Drones that land on roofs and paving need a soft, gripping foot at each end of their skids, and this part is that foot. It goes on the open end of a horizontal carbon tube, 20 mm outside and 18 mm inside, and has to close the tube against water and grit. A hard landing puts about 135 N on each foot, from any side of the tube, since the foot may be pushed on turned any way; the crew replaces worn feet by hand, outdoors, and 480 are needed a year for new machines.

A round cap works whichever way it is turned on the tube. I mould it in EPDM, which stands water and sunlight; 480 a year justify a simple compression mould. The bore is 19.2 mm, so it stretches by 4 percent over the tube and grips along 20 mm without glue, and a worn pad pulls off by hand. The outside is 26 mm, which leaves about 3 mm of rubber under the tube. A 4 mm end wall with a 5 mm rounded edge closes the tube and takes knocks. Two shallow grooves run round the outside. The mould parts along the pad's axis, so the grooves come free sideways, and a pin forms the bore.

The model, in build123d:

```python
"""Skid pad."""

import math
from build123d import *

RUBBER_GRIP = 0.8
SKID_D = 20
PAD_D = 26
PAD_L = 24
PAD_END = 4


def outline(corners, r=0):
    """A face through corners (x, y) or (x, y, radius)."""
    arcs = []
    for before, here, after in zip([corners[-1], *corners], corners, [*corners[1:], corners[0]]):
        p, radius = Vector(*here[:2]), here[2] if len(here) > 2 else r
        a, b = (Vector(*before[:2]) - p).normalized(), (Vector(*after[:2]) - p).normalized()
        half = math.radians(a.get_angle(b)) / 2
        arcs.append([p + a * (radius / math.tan(half)), p + (a + b).normalized() * (radius / math.sin(half) - radius), p + b * (radius / math.tan(half))] if radius else [p])
    edges = []
    for arc, following in zip(arcs, [*arcs[1:], arcs[0]]):
        if len(arc) > 1:
            edges.append(Edge.make_three_point_arc(*arc))
        if (following[0] - arc[-1]).length > 1e-6:
            edges.append(Edge.make_line(arc[-1], following[0]))
    return Face(Wire(edges))


def turned(profile, mode=Mode.ADD, on=Plane.XY):
    """Revolves corners (radius, height) about the normal of the plane."""
    revolve(on * (Plane.XZ * outline(profile)), Axis(on.origin, on.z_dir), mode=mode)


r = PAD_D / 2
with BuildPart() as pad:
    turned([((SKID_D - RUBBER_GRIP) / 2, PAD_END - PAD_L), (r - 1.5, PAD_END - PAD_L), (r, -16), (r, -11), (r - 0.6, -10), (r, -9), (r, -4), (r - 0.6, -3), (r, -2), (r, PAD_END, 5), (0, PAD_END), (0, 0), ((SKID_D - RUBBER_GRIP) / 2, 0)])

result = pad.part
```
